We need the plate that joins a drone motor to its mount. Datum is the motor's axis, x outward along the arm.

The mount offers a flat seat 52 mm wide, from a step at x = -45 to a nose at x = 45 with 14 mm bevels. The step is 3 mm high, and the plate should end level with it. M4 tapped holes lie at x = -40.5 and 26, y = ±22. The motor's foot is 64 mm across, bevelled at 45° underneath to 56 mm where it sits on the plate, with four M4 holes on a 40 mm circle, at 45° to x, screwed from below. Its leads come down in a rubber guide 13 x 5.2 mm at y = -19.8. They end in a plug 20 x 8 mm in section, which has to pass the plate.

The motor pulls up with 150 N and twists with 5 N m. A speed controller sits underneath and needs air. Wet, dusty, 1,800 a year.

Everything here is an outline or a hole in one flat sheet, so it is laser-cut from 3 mm 6061-T6 and anodised. That thickness fills the step.

Shared over four motor screws, the lift is 37.5 N each, and 5 N m on a 20 mm radius adds 62.5 N of shear. The plate has its own four screws into the mount, so it stays in place when the motor is changed. The front two lie 34.1 mm from the axis and need button heads: at 7.6 mm across and 2.2 mm high these fit under the bevel of the motor's foot, where a 4 mm high cap head would strike it.

The plug decides the largest opening. A window for the leads runs into the 18 mm centre bore through a neck 12 mm wide. The whole keyhole is about 31 mm long, so the 20 x 8 mm plug goes through on edge and nobody has to solder leads in place.

Two more windows, along the arm, let air to the controller; a third, beside the bore, lies under the motor's foot and only saves weight. Their corners are rounded to 2 mm. The back edge stops 0.2 mm short of the step so that the plate drops in.

The model, in CadQuery:

```python
"""Motor plate."""

import math
import cadquery as cq

CLEAR = {3: 3.4, 4: 4.5, 5: 5.5, 6: 6.6}
MOUNT_W = 52
MOUNT_X = (-63, 45)
NOSE_CUT = 14
MOUNT_CORNER = 3
MOTOR_PLATE_T = 3
MOTOR_PLATE_X = -45
MOUNT_SCREWS = [(x, side * 22) for x in (-40.5, 26) for side in (-1, 1)]
MOTOR_PCD, MOTOR_PLATE_BORE = 40, 18
PLUG_WAY = 12  # the leads' window runs into the bore, and lets the motor's plug through on edge
PLATE_WINDOWS = [[(-39, -16), (-20, -5), (-20, 5), (-39, 16)], [(20, -5), (38, -12), (38, 12), (20, 5)],
                 [(-10, 22.5), (-6, 14), (6, 14), (10, 22.5)],
                 [(-10, -22.5), (10, -22.5), (PLUG_WAY / 2, -14), (PLUG_WAY / 2, 0), (-PLUG_WAY / 2, 0), (-PLUG_WAY / 2, -14)]]


def polar(r, angle):
    return r * math.cos(math.radians(angle)), r * math.sin(math.radians(angle))


def four_on(pcd):
    return [polar(pcd / 2, 45 + 90 * k) for k in range(4)]


def both_sides(half):
    """A closed outline from its half above the x axis."""
    return [(x, -y) for x, y in half] + half[::-1]


back, nose, half = MOTOR_PLATE_X + 0.2, MOUNT_X[1], MOUNT_W / 2

plate = (
    cq.Workplane("XY")
    .polyline(both_sides([(back, half), (nose - NOSE_CUT, half), (nose, half - NOSE_CUT)]))
    .close()
    .extrude(MOTOR_PLATE_T)
    .edges("|Z and (not <X)")
    .fillet(MOUNT_CORNER)
    .faces(">Z")
    .workplane(origin=(0, 0, 0))
    .hole(MOTOR_PLATE_BORE)
    .pushPoints(four_on(MOTOR_PCD) + MOUNT_SCREWS)
    .hole(CLEAR[4])
)

for corners in PLATE_WINDOWS:
    window = cq.Workplane("XY").polyline(corners).close().extrude(MOTOR_PLATE_T).edges("|Z").fillet(2)
    plate = plate.cut(window)

result = plate
```
